In a pallet stacker's lift, a ball screw hangs from two bearings at the top of the mast. A gear sits on the screw above them. Design the spacer that holds gear and bearings apart.

Zero is the upper face of the top bearing, a 7206. Its inner ring turns with the 30 mm shaft and is about 40 across at its face. A fixed cap covers the outer ring from 0 to 4 and has a 52 mm bore. Its screw heads reach up to 12, on a 110 circle. The gear is 246 across and 25 thick, so it turns right over them. Above it come a 12 mm locknut and 3 of thread, and the case's lid is at 58.

The nut clamps the whole stack, and the screw's pull passes down through it: 11 kN in normal lifting, 30 kN at the drive's peak. Grease surrounds it. One per truck, 40 a year.

Although it looks like a simple distance ring, this sleeve carries the whole lifted load from the gear into the bearings.

Its length follows from the screw heads. They reach 12, so 14 lets the gear pass over them with 2 to spare. The stack then ends at 54, which is 4 under the lid.

The outside is 39, so it bears on the inner ring only and passes the fixed cap with 6.5 all round. The bore is 30.2, which slides over the shaft and leaves the locating to the bearings. With its edges broken by 0.3, the end face has about 410 mm². The drive's peak of 30 kN puts 73 MPa on it, which C45 takes without hardening.

It is turned from bar and blackened. The two faces need to be parallel, since any error would tilt the gear.

The part in build123d (millimetres):

```python
"""Screw spacer."""

from build123d import *

SPACER_H = 14
JOURNAL_D = 30


def outline(*points):
    """A sketch through (u, v) or (u, v, corner radius)."""
    with BuildSketch() as sketch:
        Polygon(*[p[:2] for p in points], align=None)
        for u, v, radius in (p for p in points if len(p) == 3):
            fillet(sketch.vertices().sort_by_distance((u, v, 0))[0], radius)
    return sketch.sketch


def turned(*profile, on=Pos(), mode=Mode.ADD):
    """Revolves a closed profile of (diameter, z) or (diameter, z, chamfer) about z."""
    points, flat = [], [Vector(p[0] / 2, p[1]) for p in profile]
    for k, p in enumerate(profile):
        neighbours = flat[k - 1], flat[(k + 1) % len(flat)]
        points += [flat[k] + (n - flat[k]).normalized() * p[2] for n in neighbours] if len(p) == 3 else [flat[k]]
    axis = Plane(on)
    revolve(on * Plane.XZ.location * outline(*[(p.X, p.Y) for p in points]), Axis(axis.origin, axis.z_dir), mode=mode)


def sleeve(inside, outside, z0, z1, edge=0.3):
    turned((inside, z0, edge), (outside, z0, edge), (outside, z1, edge), (inside, z1, edge))


shaft = JOURNAL_D
outside = 39
length = SPACER_H

with BuildPart() as part:
    sleeve(shaft + 0.2, outside, 0, length)

result = part.part
```
